- Closes the open end of a small wedge-shaped bellows, airtight, while the boards move.
- Datum: the end face of the two boards, each 24.5 mm high and 6.5 mm thick. The gap between them runs from just under 3 mm to 9 mm, and is 7.1 mm when this piece is fitted.
- Both long sides already have 0.15 mm cloth, glued over the boards' edges and folded inward between them, about 10 mm deep at this end.
- This piece is attached to the board ends and must seal to the cloth at the corners.
- About 6 mm is free behind the end.
- Some 240 cycles a minute at 300 Pa, with very little force to spare.
- Indoors, 30 to 65% humidity. 1,000 a year.

The pressure is tiny; what matters is that the piece bends almost without force and never leaks. I choose leather skinned to 0.25 mm, which is supple and glues well to both wood and cloth.

The difficulty is at the corners. The end has to fold inward, and so do the sides, into the same space. A plain fold would crush the skin there or stretch it at each stroke. So at each corner the skin turns back over the side fold in a reverse fold, with two free triangles between slanting creases. These creases roll as the boards move.

Such a shape can't be creased from a flat sheet by eye. The skin is laid damp over a pad that has the folds in it, left to dry and trimmed. It is formed for the 7.1 mm gap, which lies within the stroke, so it flexes both ways.

It covers 6.3 mm of each board's end and returns 10 mm round the corners, as far as the side folds are deep, to seal them.

The model, in CadQuery:

```python
"""End gusset. Glued over the boards' ends and round the corners. At each corner it turns back over the side fold in a reverse fold:
two free triangles, whose slanting creases roll as the boards move, so that the skin is neither stretched nor crushed."""

from math import radians, sqrt, tan
import cadquery as cq

BOARD_L = 80
BOARD_H = 24.5
HINGE_GAP = 1
WEDGE = 2.2
CLOTH, GLUE_LAP, FOLD = 0.15, 6.3, 72
SKIN, CREASE = 0.25, 0.55  # the end gusset is of thin leather, whose slanting creases are so wide


def half_gap(y):
    return HINGE_GAP / 2 + y * tan(radians(WEDGE))


def vee(y, skin):
    """The room in a fold, as (across, depth), skin outside the face that is glued to the boards."""
    mouth, crown = half_gap(y) - (CLOTH + skin) * tan(radians(FOLD / 2)), max(2 * CLOTH - skin, 0) * tan(radians(FOLD / 2))
    side = [(mouth + 1 / tan(radians(FOLD)), -skin - 1), (crown, (mouth - crown) * tan(radians(FOLD)) - skin)]
    return [*side, *[(-x, depth) for x, depth in reversed(side) if x]]


CORNER_LAP = max(depth for _, depth in vee(BOARD_L, 0))


def bellows_end(skin, length, half_width=half_gap(BOARD_L) + GLUE_LAP):
    """The bellows' open end with its side gussets on, grown by a skin: X across, Y up, Z out of it."""
    end = cq.Workplane("XY", origin=(0, 0, -length)).box(
        2 * half_width, BOARD_H + 2 * (CLOTH + skin), length + skin, centered=(True, True, False)
    )
    for side in (1, -1):
        wires = [
            cq.Wire.makePolygon(
                [cq.Vector(side * x, side * (depth - BOARD_H / 2), z) for x, depth in vee(BOARD_L + z, CLOTH + skin)],
                close=True,
            )
            for z in (1, -length - 1)
        ]
        end = end.cut(cq.Workplane(obj=cq.Solid.makeLoft(wires, True)))
    return end


def end_pocket(skin):
    """The room in the end fold, into which both side folds stand; the skin narrows it."""
    reach = BOARD_H / 2 - CREASE * tan(radians(FOLD)) - sqrt(2) * skin
    outline = (
        cq.Workplane("YZ")
        .polyline([(-reach, BOARD_H), (-reach, 0), (0, -reach), (reach, 0), (reach, BOARD_H)])
        .close()
        .extrude(BOARD_H, both=True)
    )
    pocket = (
        cq.Workplane("XZ")
        .polyline([(-x, -depth) for x, depth in vee(BOARD_L, skin)])
        .close()
        .extrude(BOARD_H / 2, both=True)
        .intersect(outline)
    )
    for side in (1, -1):
        side_fold = (
            cq.Workplane("XY")
            .polyline([(side * x, side * (depth - BOARD_H / 2)) for x, depth in vee(BOARD_L, -skin)])
            .close()
            .extrude(BOARD_H, both=True)
        )
        pocket = pocket.cut(side_fold)
    above = cq.Workplane("XY", origin=(0, 0, 2 * skin)).box(BOARD_H, BOARD_H, BOARD_H, centered=(True, True, False))
    return pocket.cut(above)


gusset = (
    bellows_end(SKIN, CORNER_LAP)
    .cut(bellows_end(0, 2 * CORNER_LAP))
    .union(end_pocket(0))
    .cut(end_pocket(SKIN))
)

result = gusset
```
